- Keeps a rotator's shaft in the middle between the two cheeks of a crossbeam.
- Datum: midway between the cheeks, on the axis of a 25 mm pin that runs through all of them.
- Cheeks: inner faces at ±60 mm, with 25.3 mm holes that carry the pin.
- Shaft: upright and round, 50 mm diameter, centred on the datum. It must swing freely on the pin but wander no more than about 1 mm to a side.
- Thrust along the pin: 1.4 kN, when the load swings 10 degrees.
- The part must not hinder the pin when it is pushed in.
- Works outdoors. 400 a year, one for each cheek.

From each cheek to the shaft there are 35 mm. A ring 34 mm long, welded to the cheek's inner face, fills this and leaves the 1 mm of play. Loose washers would do the same, but they fall out when the pin is drawn.

The bore is 26 mm, wider than the cheek's hole. So the cheeks carry the pin, and a little weld distortion does not pinch it.

The outside is 35 mm. As the shaft is round, the ring's end touches it only on short lines above and below the pin. These will wear under the 1.4 kN of thrust, so the play must be checked in service. The 4.5 mm wall takes a fillet weld well.

Both diameters come from stock tube in S355, and the part needs just two square saw cuts. Both ends are then deburred, as a burr in the bore would catch the pin.

The model, in build123d:

```python
"""Hanger boss. Its axis is the pin's; z = 0 is the end welded to the cheek, 60 mm from the datum, and z runs towards the shaft."""

from functools import cache
from build123d import *

BALANCE_T = 10
SIDE_PLAY = 1
CHAIN_Y = 55
CLEVIS_GAP = BALANCE_T
CHEEK_GAP = 2 * CHAIN_Y + CLEVIS_GAP
HANG_BOSS = (35, 4.5)
ROTATOR_SHAFT = 50


def ring(outside, inside):
    with BuildSketch() as s:
        Circle(outside / 2)
        Circle(inside / 2, mode=Mode.SUBTRACT)
    return s.sketch


def pipe(section):
    return ring(section[0], section[0] - 2 * section[1])


HANG_BOSS_L = (CHEEK_GAP - ROTATOR_SHAFT) / 2 - SIDE_PLAY


@cache
def make_hanger_boss():
    with BuildPart() as p:
        extrude(pipe(HANG_BOSS), HANG_BOSS_L)
    return p.part


result = make_hanger_boss()
```
